The tool of a picking robot hangs on this upright, endlessly turning shaft, and vacuum must pass through it from a fixed chamber. Measured upward from the tool face, a 6003 bearing (17 mm bore) sits at 10 to 20 mm and a 6001 (12 mm bore) at 50 to 58 mm. Between them lip seals for 16 and 15 mm shafts close a chamber at 27.5 to 40.5 mm. A motor above turns it with up to 4.5 N m through a 10 mm bore, slotted for a 3 mm cross pin at 65 mm. The tool face follows ISO 9409-1-31.5-4-M5. The tool and its load weigh 3 kg and are accelerated sideways at up to 98 m/s² (10 g). Food is packed nearby; 25 are needed a year.

The seal lips decide the material: 420 stainless resists rust and can be hardened. The spindle is turned in one piece, 72 mm long. Its seal tracks are induction-hardened, then ground together with the bearing seats.

Diameters fall from the tool upward: 17, 16, 15, 12 and 9.8 mm. Each seal or bearing therefore slides over the seats above its own without scratching them, and short ramps lead into the lips. The lower track ends inside the chamber.

A 6 mm bore rises from the tool face to a 5 mm cross hole at 34 mm, in the chamber's middle, so no hose has to turn. The flange, at 44 mm wider than the standard's 40 mm, has the standard pilot, four M5 threads and a dowel hole.

The 9.8 mm stub has play in the motor's bore, so the motor only turns it and doesn't fight the bearings. Peak torque gives 4,500 / 185 = 24 MPa there, before the pin hole's effect.

CAD program (CadQuery, mm):

```python
"""Spindle, upright as in use. The tool face lies at z = -76, so a height above that face is z + 76."""

import cadquery as cq

EDGE = 0.5
TIGHT = 0.011
PLATFORM_BOTTOM = -66
NAVE_TOP = -18
PORT_Z = -42
LOWER_BEARING, LOWER_SEAL, UPPER_SEAL, UPPER_BEARING, CHAMBER_H = (17, 35, 10), (16, 28, 7), (15, 24, 7), (12, 28, 8), 13  # 6003 and 6001; each goes over the next one's seat untouched
TOOL_Z, TOOL_D, TOOL_T, TOOL_PCD, TOOL_PILOT, AIRWAY = -76, 44, 8, 31.5, (20, 4), 6  # ISO 9409-1-31.5-4-M5
WRIST_BORE = (10, 14)
WRIST_PIN = (3, 22, 7)

CHAMBER_FROM = PORT_Z - CHAMBER_H / 2
LOWER_SHOULDER, UPPER_SHOULDER = PLATFORM_BOTTOM + LOWER_BEARING[2], NAVE_TOP - UPPER_BEARING[2]
STUB_D, STUB_END = WRIST_BORE[0] - 0.2, NAVE_TOP + WRIST_BORE[1]  # it has play in the actuator, which only turns it
LIP_RAMP, TRACK_STEP = 1.5, CHAMBER_FROM + 2  # the lead-in for each seal's lip; the lower track ends under the cross hole

TOOL_R, COLLAR_R, STUB_R = TOOL_D / 2, LOWER_BEARING[0] / 2 + 2, STUB_D / 2
LOWER_SEAT_R, UPPER_SEAT_R = (LOWER_BEARING[0] + TIGHT) / 2, (UPPER_BEARING[0] + TIGHT) / 2
LOWER_TRACK_R, UPPER_TRACK_R = LOWER_SEAL[0] / 2, UPPER_SEAL[0] / 2

# (radius, z) with z rising
SPINDLE = [
    (0, TOOL_Z),
    # tool flange
    (TOOL_R - EDGE, TOOL_Z),
    (TOOL_R, TOOL_Z + EDGE),
    (TOOL_R, TOOL_Z + TOOL_T - EDGE),
    (TOOL_R - EDGE, TOOL_Z + TOOL_T),
    # collar under the lower bearing
    (COLLAR_R, TOOL_Z + TOOL_T),
    (COLLAR_R, PLATFORM_BOTTOM - EDGE),
    (COLLAR_R - EDGE, PLATFORM_BOTTOM),
    # lower bearing seat
    (LOWER_SEAT_R, PLATFORM_BOTTOM),
    (LOWER_SEAT_R, LOWER_SHOULDER - LIP_RAMP),
    # seal tracks
    (LOWER_TRACK_R, LOWER_SHOULDER),
    (LOWER_TRACK_R, TRACK_STEP - LIP_RAMP),
    (UPPER_TRACK_R, TRACK_STEP),
    (UPPER_TRACK_R, UPPER_SHOULDER - LIP_RAMP),
    (UPPER_TRACK_R - EDGE, UPPER_SHOULDER),
    # upper bearing seat
    (UPPER_SEAT_R, UPPER_SHOULDER),
    (UPPER_SEAT_R, NAVE_TOP - 0.5 - EDGE),
    (UPPER_SEAT_R - EDGE, NAVE_TOP - 0.5),
    # stub for the actuator
    (STUB_R, NAVE_TOP - 0.5),
    (STUB_R, STUB_END - EDGE),
    (STUB_R - EDGE, STUB_END),
    (0, STUB_END),
]

spindle = cq.Workplane("XZ").polyline(SPINDLE).close().revolve(360, (0, 0, 0), (0, 1, 0))

# pilot and airway
tool_face = cq.Workplane("XY", origin=(0, 0, TOOL_Z))
pilot = tool_face.circle(TOOL_PILOT[0] / 2).extrude(TOOL_PILOT[1])
airway = tool_face.circle(AIRWAY / 2).extrude(PORT_Z + 4 - TOOL_Z)
spindle = spindle.cut(pilot).cut(airway)

# four tapped holes and a reamed one for the tool
tool_screws = tool_face.polarArray(TOOL_PCD / 2, 45, 360, 4).circle(5 / 2).extrude(TOOL_T)
tool_pin = tool_face.center(TOOL_PCD / 2, 0).circle(5 / 2).extrude(TOOL_T)
spindle = spindle.cut(tool_screws).cut(tool_pin)

# cross hole to the airway, and the hole for the wrist pin
port = cq.Workplane("YZ", origin=(0, 0, PORT_Z)).circle(5 / 2).extrude(UPPER_SEAL[0] / 2, both=True)
wrist_pin = (
    cq.Workplane("YZ", origin=(0, 0, NAVE_TOP + WRIST_PIN[2]))
    .circle(WRIST_PIN[0] / 2)
    .extrude(WRIST_BORE[0] / 2, both=True)
)
spindle = spindle.cut(port).cut(wrist_pin)

result = spindle
```
